The lamp head of a solar cell soldering station hangs from an upright air slide that lifts it by 50 mm every 2.8 s, and this bracket, 200 a year, joins the two. Taking the top of the head's 10 mm aluminium plate at the slide's face as datum, the plate is 200 mm wide and reaches 303 mm out, the slide's table is 92 mm wide and ends 120 mm up, and it has two M6 threads at x = ±34 mm, 85 mm up. The head weighs about 4 kg, centred 180 mm from the slide, and its spring fingers press properly on a cell only when bent by 0.5 mm, so its height must be adjustable by 3 mm up and down; two bundles of flexible cables also need a hold here.

Finger pressure depends on half a millimetre, so height setting comes first. The back has two upright slots, 6.6 x 12.6 mm, which let the M6 screws clamp the head anywhere within ±3 mm.

The bracket is a U of 5 mm sheet: a back 186 mm wide and 120 mm high, and two wings that reach 165 mm out along the plate, 7 mm inside its edges. Standing on edge, the wings are stiff. The head's 40 N x 180 mm stress them at the root with only 7200/24000 = 0.3 MPa. Toward the tip the load's lever shrinks, so they taper from 120 to 20 mm high.

5052 folds well at a 7 mm inside radius and can be welded to the aluminium head plate. The blank is laser-cut with its slots and folded; the wings are then drilled with pairs of 4 mm holes for the cable ties. Plain wings would give the cables no hold, so each has two holes, 42 and 58 mm from the slide's face and 88 mm above the plate, and a tie through them straps one bundle to the wing. Bracket and plate are anodised together after welding.

The part in FreeCAD (millimetres):

```python
"""Head bracket."""

import FreeCAD as App
import Part
from FreeCAD import Vector

BOTH = (1, -1)
M6_CLEAR = 6.6
HEAD_SLIDE_TABLE = 130
HEAD_PLATE_T = 10
HEAD_BRACKET, HEAD_BRACKET_T, HEAD_BRACKET_R = (186, 165, HEAD_SLIDE_TABLE - HEAD_PLATE_T), 5, 7  # width, reach, height
HEAD_SCREW_Z, HEAD_SETTING = HEAD_SLIDE_TABLE / 2 + 20, 3  # above the head plate; how far the head is set up or down
SPREAD = {"head bracket": 34}
TIE_HOLE, TIE_Y, TIE_Z = 4, (42, 58), 88  # for a cable tie on each wing: across, from the slide's face, above the head plate


def rounded_block(width, y, reach, height, radius):
    """A block from y to reach, centred on x, with its two upright edges at y rounded."""
    box = Part.makeBox(width, reach - y, height, Vector(-width / 2, y, 0))
    edges = [e for e in box.Edges
             if abs(e.CenterOfMass.y - y) < 0.01 and abs(e.CenterOfMass.z - height / 2) < 0.01]
    return box.makeFillet(radius, edges)


def setting_slots(places, z, travel, depth):
    """Upright slots for M6, through y."""
    r = M6_CLEAR / 2
    low, high = z - travel, z + travel
    slots = []
    for x in places:
        outline = Part.Wire([
            Part.LineSegment(Vector(x + r, 0, low), Vector(x + r, 0, high)).toShape(),
            Part.Arc(Vector(x + r, 0, high), Vector(x, 0, high + r), Vector(x - r, 0, high)).toShape(),
            Part.LineSegment(Vector(x - r, 0, high), Vector(x - r, 0, low)).toShape(),
            Part.Arc(Vector(x - r, 0, low), Vector(x, 0, low - r), Vector(x + r, 0, low)).toShape(),
        ])
        slots.append(Part.Face(outline).extrude(Vector(0, depth, 0)))
    return slots


# Its back is screwed to the slide through slots, which set the height of the fingers; its two wings carry the head plate
(width, reach, height), t, r = HEAD_BRACKET, HEAD_BRACKET_T, HEAD_BRACKET_R
piece = rounded_block(width, 0, reach, height, r + t)
piece = piece.cut(rounded_block(width - 2 * t, t, reach, height, r))

corners = [(40, height), (reach, 20), (reach, height), (40, height)]
slope = Part.makePolygon([Vector(-width / 2, y, z) for y, z in corners])
piece = piece.cut(Part.Face(slope).extrude(Vector(width, 0, 0)))

for slot in setting_slots([s * SPREAD["head bracket"] for s in BOTH], HEAD_SCREW_Z, HEAD_SETTING, t):
    piece = piece.cut(slot)

for y in TIE_Y:  # through both wings
    piece = piece.cut(Part.makeCylinder(TIE_HOLE / 2, width, Vector(-width / 2, y, TIE_Z), Vector(1, 0, 0)))

result = piece.removeSplitter()
Part.show(result)
```
